This is the can of a robot's spring balancer. It holds the springs and swings 25° each way on two pivots. The datum is the point where the pivot axis (y) crosses the rod's axis (x, forward); z is up.

- Springs: 240 mm outside. Their seat's rear face comes back to x = -202, and in its middle the rod's end with a 46 mm nut comes back to x = -214.
- Front cap: lands at x = 255 with a spigot 249.8 mm across and 6 mm long, and eight M10 screws at y, z = ±114, ±78 and ±58, ±122.
- Rear lid: lands at x = -220 with a spigot 99.9 mm across and 5 mm long, and four M6 screws on a 115 mm circle.
- Pivots: one bush on each side, 48.1 mm outside and 20 mm long, with a 2 mm flange. The walls outside the flanges are 294 mm apart.
- Each bush takes grease from an M6 nipple above it, 8 mm in from its flange. The springs need a grease filler too.
- A deck lies 272 mm below the pivots.
- Spring force: 20 kN; 300 a year.

A closed shell with trunnions and screw bosses in one piece is a sand casting. Ductile iron carries the 20 kN and takes threads without inserts.

The bore is 248 mm, 4 mm clear of the springs all round, and the sides are 13 mm thick. The top and bottom are drawn out into flats, which give the screws at z = ±122 their metal over the whole length. The other four screws have bosses that fade out within about 60 mm. Each screw carries 20 / 8 = 2.5 kN.

The rear wall is 14 mm thick, and 15 mm under the lid, with its inner face at x = -205, 3 mm behind the spring seat. It has a 100 mm opening for the lid and an M12 grease filler above it.

The trunnions are 80 mm across and bored to 48 mm, right into the spring room. Their faces are 289.6 mm apart, so with both flanges in place the can has 0.2 mm of play on each side. An M6 thread on top of each one leads to its bush.

The part in build123d (millimetres):

```python
"""Balancer housing."""

import math
from collections import namedtuple
from functools import cache
from build123d import *

WAYS = {"+X": (1, 0, 0), "-X": (-1, 0, 0), "+Y": (0, 1, 0), "-Y": (0, -1, 0), "+Z": (0, 0, 1), "-Z": (0, 0, -1)}
SIDES = ("left", "+Y", 1), ("right", "-Y", -1)
Metric = namedtuple("Metric", "pitch core clear head sink key")
METRIC = {3: Metric(0.5, 2.5, 3.4, 5.5, 6.5, 2.5), 4: Metric(0.7, 3.3, 4.5, 7, 8, 3), 5: Metric(0.8, 4.2, 5.5, 8.5, 9.5, 4),
          6: Metric(1, 5, 6.6, 10, 11, 5), 8: Metric(1.25, 6.8, 9, 13, 15, 6), 10: Metric(1.5, 8.5, 11, 16, 18, 8),
          12: Metric(1.75, 10.2, 13.5, 18, 20, 10), 16: Metric(2, 14, 17.5, 24, 26, 14)}
Holes = namedtuple("Holes", "spots out d depth tap pitch thread sink above fit", defaults=(0, 0, 0, 0, 0, False))
Seat = namedtuple("Seat", "at out r high cored boss", defaults=(0, 0))  # a round cut: its floor, and the cored radius or the spigot left in it
Pad = namedtuple("Pad", "at out length width high cutter cored", defaults=(False,))  # a flat cut, with the cutter's radius in its corners; a cored one has stock on its walls only
Pocket = namedtuple("Pocket", "at out path high")  # an outline, sunk to its floor
Slot = namedtuple("Slot", "at out d high along")  # takes a dowel between its flanks, and is free toward the pilot or dowel that locates the piece
BackFace = namedtuple("BackFace", "at out r first last")  # an arc under a flange, which a disc cutter reaches from the rim down to r
Bend = namedtuple("Bend", "start middle end r")  # a corner of an outline; r is negative where it turns clockwise
Bolts = namedtuple("Bolts", "size r angles")


def spaced(count, first=0.0, step=None):
    return [first + k * (step or 360 / count) for k in range(count)]


def polar(r, angle, centre=(0, 0)):
    return centre[0] + r * math.cos(math.radians(angle)), centre[1] + r * math.sin(math.radians(angle))


def circle_of(bolts, centre=(0, 0)):
    return [polar(bolts.r, angle, centre) for angle in bolts.angles]


def grid(first, second):
    return [(a, b) for a in first for b in second]


def both(size, centre=0):
    return centre - size, centre + size


def on(axis, level, spots):
    """Points of a face across that axis: (y, z) on X, (x, z) on Y, (x, y) on Z."""
    return [{"X": (level, a, b), "Y": (a, level, b), "Z": (a, b, level)}[axis[-1]] for a, b in spots]


def tapped(out, level, spots, size, thread, through=0):
    m = METRIC[size]
    return Holes(on(out, level, spots), out, m.core, through or thread + math.ceil(3 * m.pitch), size, m.pitch, thread)


def reamed(out, level, spots, d, depth):
    return Holes(on(out, level, spots), out, d, depth, fit=True)


def seat(out, level, centre, *sizes, **more):
    return Seat(on(out, level, [centre])[0], out, *sizes, **more)


def rounded(corners):
    """An outline through (a, b) or (a, b, fillet radius)."""
    path = []
    for before, (a, b, *r), after in zip([corners[-1], *corners], corners, [*corners[1:], corners[0]]):
        come, go = (math.degrees(math.atan2(q[1] - p[1], q[0] - p[0])) for p, q in ((before, (a, b)), ((a, b), after)))
        turn = (go - come + 180) % 360 - 180
        r = math.copysign(r[0], turn) if r else 0
        centre = polar(r, come + 90, polar(-r * math.tan(math.radians(turn / 2)), come, (a, b)))
        path.append(Bend(*(polar(r, come - 90 + turn * f, centre) for f in (0, 0.5, 1)), r))
    return path


def belt(circles):
    """An outline laid anticlockwise round (a, b, radius); a negative radius is a hollow."""
    def heading(p, q):
        return math.degrees(math.atan2(q[1] - p[1], q[0] - p[0]) - math.asin((q[2] - p[2]) / math.dist(p[:2], q[:2])))
    path = []
    for before, (a, b, r), after in zip([circles[-1], *circles], circles, [*circles[1:], circles[0]]):
        come, go = heading(before, (a, b, r)), heading((a, b, r), after)
        turn = (go - come) % 360 - (360 if r < 0 else 0)
        path.append(Bend(*(polar(r, come - 90 + turn * f, (a, b)) for f in (0, 0.5, 1)), r))
    return path


def box(a0, a1, b0, b1, r=0):
    return rounded([(a0, b0, r), (a1, b0, r), (a1, b1, r), (a0, b1, r)])


def sector(r0, r1, first, last, centre=(0, 0)):
    middle = (first + last) / 2
    return [Bend(*(polar(r1, a, centre) for a in (first, middle, last)), r1), Bend(*(polar(r0, a, centre) for a in (last, middle, first)), -r0)]


def arc_slot(r, first, last, half):
    outer, inner = sector(*both(half, r), first, last)
    ends = [Bend(*(polar(half, angle + turn + k, polar(r, angle)) for k in (0, 90, 180)), half) for angle, turn in ((last, 0), (first, 180))]
    return [outer, ends[0], inner, ends[1]]


STOCK = 4  # on machined faces of castings
CHAMFER = 0.5
LEAD_IN = 1
DOWEL_FLOAT = 1  # each way along its slot
DISC_CUTTER = (63, 10)
CAN_X, CAN_R, CAN_FLAT, CAN_BORE, CAN_FLOOR = (-220, 255), 137, 52, 124, -205
CAN_CORNER = 36
CAN_SECTION = belt([circle for s in (1, -1) for circle in ((0, 0, CAN_R), (s * CAN_FLAT, s * (CAN_R - CAN_CORNER), CAN_CORNER), (-s * CAN_FLAT, s * (CAN_R - CAN_CORNER), CAN_CORNER))])
CAN_ROUND, CAN_MOUTH = 34, 50
CAP_SCREWS = [*grid(both(114), both(78)), *grid(both(58), both(122))]
CAP_EAR = 17
TRUNNION_Y, TRUNNION_R = 144.8, 40
GREASE_WAY_Y = TRUNNION_Y - 8
LID_BOLTS, CAN_PLUG, CAN_PLUG_X = Bolts(6, 57.5, spaced(4, 45)), (0, 100), -225
CAN_CUTS = {
    "cap face": seat("+X", CAN_X[1], (0, 0), 162, STOCK, CAN_BORE - 3),
    "cap pilot": seat("+X", CAN_X[1] - 8, (0, 0), CAN_BORE + 1, 8, CAN_BORE - 3),
    "cap screws": tapped("+X", CAN_X[1], CAP_SCREWS, 10, 22),
    "lid face": seat("-X", CAN_X[0], (0, 0), 68, STOCK, CAN_MOUTH - STOCK),
    "lid pilot": seat("-X", CAN_FLOOR + 1, (0, 0), CAN_MOUTH, CAN_FLOOR + 1 - CAN_X[0], CAN_MOUTH - STOCK),
    "lid screws": tapped("-X", CAN_X[0], circle_of(LID_BOLTS), 6, 17),
    "grease plug": tapped("-X", CAN_PLUG_X, [CAN_PLUG], 12, 24)._replace(sink=40, above=STOCK),
    **{f"trunnion face {side}": seat(out, sign * TRUNNION_Y, (0, 0), TRUNNION_R + 3, STOCK) for side, out, sign in SIDES},
    **{f"trunnion bore {side}": reamed(out, sign * TRUNNION_Y, [(0, 0)], 48, 26) for side, out, sign in SIDES},
    "grease ways": tapped("+Z", TRUNNION_R, grid([0], both(GREASE_WAY_Y)), 6, 8, through=18)}
CUT = Mode.SUBTRACT


def across(axis, level=0, centre=(0, 0)):
    """The sketch plane across an axis; its normal is +X, -Y or +Z."""
    plane = {"X": Plane.YZ, "Y": Plane.XZ, "Z": Plane.XY}[axis[-1]]
    return Plane(on(axis, level, [centre])[0], plane.x_dir, plane.z_dir)


def facing(spot, out):
    """A frame on a face, with z pointing out of it."""
    return Plane(spot, across(out).x_dir, WAYS[out]) if out in WAYS else Plane(spot, z_dir=out)


def outline(plane, path):
    with BuildSketch(plane) as sketch:
        with BuildLine():
            for bend, following in zip(path, [*path[1:], path[0]]):
                if math.dist(bend.start, bend.end) > 1e-6:
                    ThreePointArc(bend.start, bend.middle, bend.end)
                if math.dist(bend.end, following.start) > 1e-6:
                    Line(bend.end, following.start)
        make_face()
    return sketch.sketch


def slab(axis, path, start, end, edge=0, mode=Mode.ADD):
    """An outline extruded along an axis, with both rims rounded by edge."""
    with BuildPart(mode=Mode.PRIVATE) as solid:
        extrude(outline(across(axis, min(start, end)), path), abs(end - start), dir=WAYS["+" + axis])
        if edge:
            ends = solid.faces().sort_by(getattr(Axis, axis))
            fillet(ends[0].edges() + ends[-1].edges(), edge)
    add(solid.part, mode=mode)


def spun(corners, axis="Z", centre=(0, 0), mode=Mode.ADD):
    """(radius, place along the axis[, fillet]) revolved."""
    origin, way = on(axis, 0, [centre])[0], Vector(WAYS["+" + axis])
    radial = across(axis).x_dir
    revolve(outline(Plane(origin, radial, radial.cross(way)), rounded(corners)), Axis(origin, way), mode=mode)


def disc(axis, centre, r, start, end, edge=0, bore=0, mode=Mode.ADD):
    spun([(bore, start), (r, start, edge), (r, end, edge), (bore, end)], axis, centre, mode)


def closed(line):
    """A line of (radius, z) closed along the axis."""
    return [(0, line[0][1]), *line, (0, line[-1][1])]


def hole_section(holes):
    """Threads stand at their major diameter; reamed holes and those over 25 are drawn without the drill's point"""
    r, top = holes.d / 2, holes.above or 0.2
    line = [(holes.sink / 2, top), (holes.sink / 2, 0)] if holes.sink else []
    mouth = 0 if holes.sink else top
    if holes.tap:
        line += [(holes.tap / 2, mouth), (holes.tap / 2, -holes.thread), (r, -holes.thread), (r, -holes.depth)]
    elif r:
        line += [(r, mouth), (r, -holes.depth)]
    point = r * math.tan(math.radians(20)) if holes.d <= 25 and not holes.fit else 0
    return [(0, top), *line, (0, -holes.depth - point)]


def slot_outline(cut):
    """About its middle, in the frame of its face."""
    ends = [facing((0, 0, 0), cut.out).to_local_coords(Vector(cut.along).normalized() * off) for off in both(DOWEL_FLOAT)]
    return belt([(end.X, end.Y, cut.d / 2) for end in ends])


def has_lead_in(cut):
    return cut.high > STOCK and not cut.boss


def machine(cuts):
    """Cuts the holes, seats and flats of a table."""
    tools = []
    for cut in cuts.values():
        with BuildPart(mode=Mode.PRIVATE) as tool:
            if isinstance(cut, Holes):
                spun(hole_section(cut))
            elif isinstance(cut, Pad):
                slab("Z", box(*both(cut.length / 2), *both(cut.width / 2), cut.cutter / 2), 0, cut.high + 1)
            elif isinstance(cut, Pocket):
                slab("Z", [Bend(*[(a, -b) for a, b in bend[:3]], -bend.r) for bend in cut.path], 0, cut.high + 1)
            elif isinstance(cut, Slot):
                slab("Z", slot_outline(cut), 0, cut.high)
                extrude(outline(Plane.XY.offset(cut.high - CHAMFER), slot_outline(cut)), 2 * CHAMFER, taper=-45)
            elif isinstance(cut, BackFace):
                slab("Z", arc_slot(cut.r + DISC_CUTTER[0] / 2, cut.first, cut.last, DISC_CUTTER[0] / 2), -DISC_CUTTER[1], 0)
            elif has_lead_in(cut):
                spun(closed([(cut.r, 0), (cut.r, cut.high - LEAD_IN), (cut.r + LEAD_IN + 0.2, cut.high + 0.2)]))
            else:
                disc("Z", (0, 0), cut.r, 0, cut.high + 1, bore=cut.boss)
        tools += [facing(spot, cut.out) * tool.part.solid() for spot in (cut.spots if isinstance(cut, Holes) else [cut.at])]
    add(tools, mode=CUT)


@cache
def balancer_housing_casting():
    back, front = CAN_X[0] + 1, CAN_X[1] + STOCK
    with BuildPart() as part:
        slab("X", CAN_SECTION, back, front)
        fillet(part.faces().sort_by(Axis.X)[0].edges(), CAN_ROUND)
        for spot in CAP_SCREWS[:4]:
            spun(closed([(2, front - 62), (CAP_EAR, front - 36, 20), (CAP_EAR, front)]), "X", spot)
        disc("Y", (0, 0), TRUNNION_R, *both(TRUNNION_Y + STOCK), edge=3)
        disc("X", (0, 0), 66, CAN_X[0] - STOCK, CAN_FLOOR)
        disc("X", CAN_PLUG, 17, CAN_PLUG_X - STOCK, CAN_FLOOR)
        spun(closed([(CAN_MOUTH - STOCK, back - 10), (CAN_MOUTH - STOCK, CAN_FLOOR), (CAN_BORE, CAN_FLOOR, 14), (CAN_BORE, front - 12),
                     (CAN_BORE - 3, front - 8), (CAN_BORE - 3, front + 1)]), "X", mode=CUT)
    return part.part


with BuildPart() as part:
    add(balancer_housing_casting())
    machine(CAN_CUTS)

result = part.part
```
